This part bolts a servo motor to its machine and carries the front shaft bearing. Distances count rearward from the mounting face.

- Machine: 80 mm square, pilot 70 h7 and 3 mm high, four M6 on a 90 mm circle at 45°. Nothing may stand beyond the pilot.
- Bearing: 20 x 47 x 14 mm, front face at 5 mm; 588 N radial, with 197 N forward or 97 N rearward.
- A steel plate behind the bearing, 64 mm across and 3 mm thick, must clamp its outer ring. It has three M3 threads on a 56 mm circle at 90°, 210° and 330°; the screws come from the front.
- The shaft, 19.9 mm across, passes without touching; no seal is asked for. Its circlip, 27 mm across the lugs, turns in front of the bearing from 3.8 to 5 mm and must run free too.
- Frame: joint at 20 mm, bore 73 mm, tight against water jets. Four M4 screws arrive from behind at (-20, 36), (-36, -20), (20, -36) and (36, 20), and end at 7 mm.
- The winding starts at 23.7 mm.
- 20,000 a year.

A plate, a bearing boss and a spigot in one piece, 20,000 times a year, suit die casting in A380. Only the fits and faces are turned.

The plate is 8 mm thick. The bearing's seat ends at 18.85 mm, so the ring stands 0.15 mm proud and the steel plate always clamps the ring, never the casting. The boss is 53 mm across, which leaves 3 mm round the bearing. A cored room surrounds it out to 68 mm, and ribs tie the boss to the outer wall; three of them carry the plate's screws.

Those screws' heads sit 2 mm behind the mounting face. They are 3 mm high, so they stay 2 mm below the pilot's end.

The spigot is 72.96 mm across with a groove for a 1 mm O-ring. The M4 threads get 13 mm of engagement. A lip bored to 20.5 mm leaves a 0.3 mm gap round the shaft. It ends at 3.3 mm, 0.5 mm short of the circlip.

The part in FreeCAD (millimetres):

```python
"""Front flange."""

import math

import FreeCAD as App
import Part
from FreeCAD import Vector

SIDE = 80
FLAT = 48  # each of the four flat sides
WAIST = 79  # across the relieved corners
EDGE_R = 2
DRAFT = 0.5  # outside of the die castings
CORE_DRAFT, PIN_DRAFT = 3, 2.2  # their pilot and spigot, and their cored holes
STOCK = 0.5  # on their machined faces
LEAD_IN = 0.5
ROOT_R = 0.4  # in turned corners
FRAME_AT = 20
EAR = (20, 36)  # middle of an ear; the frame's M4 screws take every other ear, and the rest (COVER_SCREWS) are only cored
M3_CLEAR = 3.4
SMALL_SPIGOT = 73
SPIGOT_L = 3.5
SPIGOT_PLAY = 0.04
GROOVE_FROM = 0.9
GROOVE_W = 1.4
GROOVE_DEPTH = 0.8
PLATE_T, PLATE_R = 8, 7
PILOT_D, PILOT_H = 70, 3  # 70 h7 pilot of an 80 mm servo flange
BOLT_CIRCLE, BOLT_HOLE = 90, 7  # for four M6
BOLT_SEAT_D, BOLT_SEAT_DEPTH = 10.5, 0.3
RECESS_D, RECESS_DEPTH = 50, 1
SEAL_SEAT_D, LIP_FROM, LIP_TO, LIP_BORE = 40, 1, 3.3, 20.5
FLANGE_FLOOR, FLANGE_ROOM_D, FLANGE_BOSS_D = 1.5, 68, 53
RIB_W, RIB_TOP, BOSS_W = 2.5, 15, 6.5
RETAINER_CIRCLE, RETAINER_SEAT_D, RETAINER_SEAT_AT = 56, 6.5, 2
RETAINER_BORE = 41
NIP = 0.15  # the bearing stands proud of its boss, so that the retainer always clamps it
EAR_CORE_D, EAR_CORE_DEPTH, TIE_CORE_DEPTH, TIE_LEAD_D, TIE_LEAD_L = 5, 14, 6.5, 3.2, 9  # cored ears
CAST_R = 0.8  # at the roots of ribs and bosses
FRONT_BEARING, FRONT_BEARING_AT = (20, 28.6, 47, 14), 5  # 6204, fixed
SHOULDER_AT = FRONT_BEARING_AT + FRONT_BEARING[3]
SCREW_ANGLE = 30  # first of the three thin ribs; the steel plate's screws lie 60 degrees further on
ORIGIN, AXIS = Vector(0, 0, 0), Vector(0, 0, 1)


def slope(degrees):
    return math.tan(math.radians(degrees))


def polar(radius, degrees):
    return radius * math.cos(math.radians(degrees)), radius * math.sin(math.radians(degrees))


def circle_of(radius, count, first=0):
    return [polar(radius, first + 360 * k / count) for k in range(count)]


def pinwheel(x, y):
    return [(x, y), (-y, x), (-x, -y), (y, -x)]


TIE_SCREWS = pinwheel(-EAR[0], EAR[1])
COVER_SCREWS = pinwheel(*EAR)
FLANGE_BOLTS = circle_of(BOLT_CIRCLE / 2, 4, 45)
RETAINER_SCREWS = circle_of(RETAINER_CIRCLE / 2, 3, SCREW_ANGLE + 60)


def line(a, b):
    return Part.LineSegment(a, b).toShape()


def arc(a, b, c):
    return Part.Arc(a, b, c).toShape()


def rounded_wire(corners):
    """A closed wire through (point, radius) corners; a radius of 0 leaves the corner sharp."""
    turns = []
    for k, (point, radius) in enumerate(corners):
        if not radius:
            turns.append([point])
            continue
        before = (corners[k - 1][0] - point).normalize()
        after = (corners[(k + 1) % len(corners)][0] - point).normalize()
        half = before.getAngle(after) / 2
        middle = (before + after).normalize()
        trim = radius / math.tan(half)
        turns.append([point + before * trim, point + middle * (radius / math.sin(half) - radius), point + after * trim])
    edges = []
    for k, turn in enumerate(turns):
        if len(turn) == 3:
            edges.append(arc(*turn))
        edges.append(line(turn[-1], turns[(k + 1) % len(turns)][0]))
    return Part.Wire(edges)


def section(corners):
    """A closed outline through (radius, z) corners; a third number rounds that corner."""
    return Part.Face(rounded_wire([(Vector(c[0], 0, c[1]), c[2] if len(c) > 2 else 0) for c in corners]))


def turned(corners):
    return section(corners).revolve(ORIGIN, AXIS, 360)


def plate_outline(z):
    inset = (z + STOCK) * slope(DRAFT)
    half = SIDE / 2 - inset
    return rounded_wire([(Vector(x, y, z), PLATE_R - inset) for x, y in pinwheel(half, half)])


def body_outline(z):
    """Four flats, with the corners relieved down to the waist for the mounting bolts."""
    inset = (z + STOCK) * slope(DRAFT)
    side, flat, waist = SIDE / 2 - inset, FLAT / 2 - inset, WAIST / 2 - inset
    # middles of the outer and the inner rounding
    x1, y1 = SIDE / 2 - EDGE_R, FLAT / 2 - EDGE_R
    y2 = FLAT / 2 + EDGE_R
    x2 = math.sqrt((WAIST / 2 + EDGE_R) ** 2 - y2 ** 2)
    angle = math.degrees(math.atan2(y2, x2))
    dx1, dy1 = polar(EDGE_R - inset, 45)
    dx2, dy2 = polar(EDGE_R + inset, (270 + 180 + angle) / 2)
    half = [(side, y1), (x1 + dx1, y1 + dy1), (x1, flat), (x2, flat), (x2 + dx2, y2 + dy2), polar(waist, angle)]
    quarter = [(side, -y1), *half, polar(waist, 45), *[(y, x) for x, y in reversed(half)]]
    edges = []
    for places in zip(*[pinwheel(x, y) for x, y in quarter]):
        p = [Vector(x, y, z) for x, y in places]
        edges += [line(p[0], p[1]), arc(p[1], p[2], p[3]), line(p[3], p[4]), arc(p[4], p[5], p[6]),
                  arc(p[6], p[7], p[8]), arc(p[8], p[9], p[10]), line(p[10], p[11]), arc(p[11], p[12], p[13])]
    return Part.Wire(edges)


def spigot(d, z, way=1):
    """Corners of a spigot, from its root on the joint face at z to its end."""
    r, end = (d - SPIGOT_PLAY) / 2, z + way * SPIGOT_L
    return [(r, z, ROOT_R), (r, end - way * LEAD_IN), (r - LEAD_IN * slope(30), end)]


def groove(d, z, way=1):
    """Corners of the O-ring groove in that spigot."""
    near, far, floor = z + way * GROOVE_FROM, z + way * (GROOVE_FROM + GROOVE_W), d / 2 - GROOVE_DEPTH
    return [(d / 2, near), (floor, near), (floor, far), (d / 2, far)]


def mouth(d, z, way=1):
    """Corners of the lead-in of a bore that starts at z."""
    return [(d / 2 + LEAD_IN, z), (d / 2, z + way * LEAD_IN)]


def core_pins(places, z, d, depth):
    """Tapered pins of the die that stand on z, with rounded tips."""
    tip = d / 2 - abs(depth) * slope(PIN_DRAFT)
    pin = turned([(0, z), (d / 2, z), (tip, z + depth, 0.5), (0, z + depth)])
    return [pin.translated(Vector(x, y, 0)) for x, y in places]


def holes(places, d, z, depth):
    """Drills that reach from z up to z + depth."""
    return [Part.makeCylinder(d / 2, depth, Vector(x, y, z)) for x, y in places]


def ribs(r1, r2, w1, w2, top, taper, first):
    """Three ribs from radius r1 to r2, w1 wide there and w2 here, that widen from their top into the floor."""
    lean = (w1 - w2) / 2 / (r2 - r1)

    def outline(z):
        grow = (top - z) * slope(taper)
        side = grow * math.hypot(1, lean)
        a, b = w1 / 2 + side + grow * lean, w2 / 2 + side - grow * lean
        corners = [(r1 - grow, -a), (r2 + grow, -b), (r2 + grow, b), (r1 - grow, a), (r1 - grow, -a)]
        return Part.makePolygon([Vector(x, y, z) for x, y in corners])

    rib = Part.makeLoft([outline(top), outline(FLANGE_FLOOR - 1)], True, True)
    return [rib.rotated(ORIGIN, AXIS, first + 120 * k) for k in range(3)]


def join_with_roots(casting, added):
    """Fuse the ribs to the casting and round the edges where they meet it."""
    joined = casting.fuse(added).removeSplitter()
    old = Part.makeCompound([edge for shape in [casting, *added] for edge in shape.Edges])
    roots = []
    for edge in joined.Edges:
        middle = edge.valueAt((edge.FirstParameter + edge.LastParameter) / 2)
        if old.distToShape(Part.Vertex(middle))[0] > 0.01:
            roots.append(edge)
    return joined.makeFillet(CAST_R, roots)


OUTSIDE = 56
FLANGE_FRONT = [(OUTSIDE, 0), (PILOT_D / 2, 0, ROOT_R), (PILOT_D / 2, LEAD_IN - PILOT_H), (PILOT_D / 2 - LEAD_IN, -PILOT_H)]
FLANGE_REAR = [(OUTSIDE, FRAME_AT), *spigot(SMALL_SPIGOT, FRAME_AT)]
FLANGE_BORE = [(FLANGE_ROOM_D / 2, FRAME_AT + SPIGOT_L), (FLANGE_ROOM_D / 2, SHOULDER_AT - NIP, ROOT_R), *mouth(FRONT_BEARING[2], SHOULDER_AT - NIP, -1),
               (FRONT_BEARING[2] / 2, FRONT_BEARING_AT, 0.2), (LIP_BORE / 2, FRONT_BEARING_AT), (LIP_BORE / 2, -PILOT_H)]


def flange_casting():
    lean, top, face = slope(CORE_DRAFT), FRAME_AT + SPIGOT_L + STOCK, SHOULDER_AT - NIP + STOCK
    room, boss, seat = FLANGE_ROOM_D / 2 - 0.3, FLANGE_BOSS_D / 2, FRONT_BEARING[2] / 2 - 0.3
    pilot, ring, front, lip = PILOT_D / 2 + 0.4, SMALL_SPIGOT / 2 + 0.4, -PILOT_H - STOCK, LIP_BORE / 2 - STOCK
    plate = Part.makeLoft([plate_outline(-STOCK), plate_outline(PLATE_T)], True, True)
    body = Part.makeLoft([body_outline(PLATE_T), body_outline(FRAME_AT + STOCK)], True, True)
    middle = turned([(0, front), (pilot, front), (pilot + PILOT_H * lean, -STOCK), (ring + SPIGOT_L * lean, FRAME_AT + STOCK), (ring, top), (0, top)])
    casting = plate.fuse(body).removeSplitter().fuse(middle).removeSplitter()
    seats = [Part.makeCone(BOLT_SEAT_D / 2 - 0.1, BOLT_SEAT_D / 2, BOLT_SEAT_DEPTH, Vector(x, y, PLATE_T - BOLT_SEAT_DEPTH))
             for x, y in FLANGE_BOLTS]
    casting = casting.cut(seats)
    # the room behind: round the bearing boss, in it, and through the lip to the front recess
    recess = RECESS_DEPTH - PILOT_H
    casting = casting.cut(turned([
        (0, top), (room, top), (room - (top - FLANGE_FLOOR) * slope(2), FLANGE_FLOOR, 1.5),
        (boss + (face - FLANGE_FLOOR) * slope(2), FLANGE_FLOOR, 1.5), (boss, face), (seat, face),
        (seat - FRONT_BEARING[3] * slope(2.5), FRONT_BEARING_AT + STOCK, 0.8), (RETAINER_BORE / 2, FRONT_BEARING_AT + STOCK),
        (RETAINER_BORE / 2 - 0.3, LIP_TO, 0.8), (lip + 0.2, LIP_TO), (lip, LIP_FROM), (SEAL_SEAT_D / 2 - 0.3, LIP_FROM, 0.8),
        (SEAL_SEAT_D / 2, recess), (RECESS_D / 2 - 0.3, recess, 0.8), (RECESS_D / 2, front), (0, front)]))
    casting = join_with_roots(casting, ribs(seat + 1, room + 1, BOSS_W + 2, BOSS_W, face, 2, SCREW_ANGLE + 60))
    casting = join_with_roots(casting, ribs(boss - 0.5, room + 0.5, RIB_W, RIB_W, RIB_TOP, 2.5, SCREW_ANGLE))
    pins = core_pins(TIE_SCREWS, FRAME_AT + STOCK, TIE_LEAD_D, -TIE_LEAD_L)
    for places, d, depth in ((COVER_SCREWS, EAR_CORE_D, EAR_CORE_DEPTH), (TIE_SCREWS, EAR_CORE_D, TIE_CORE_DEPTH), (FLANGE_BOLTS, BOLT_HOLE - STOCK, PLATE_T)):
        pins += core_pins(places, -STOCK, d, STOCK + depth)
    return casting.cut(pins)


flange = flange_casting()
flange = flange.common(turned([*FLANGE_FRONT[::-1], *FLANGE_REAR, *FLANGE_BORE]))
flange = flange.cut(turned(groove(SMALL_SPIGOT, FRAME_AT)))
flange = flange.cut(holes(FLANGE_BOLTS, BOLT_HOLE, 0, PLATE_T))
flange = flange.cut(holes(RETAINER_SCREWS, M3_CLEAR, 0, FRAME_AT))
flange = flange.cut(holes(RETAINER_SCREWS, RETAINER_SEAT_D, -PILOT_H, PILOT_H + RETAINER_SEAT_AT))
flange = flange.cut(holes(TIE_SCREWS, 4, 0, FRAME_AT))

result = flange.removeSplitter()
Part.show(result)
```
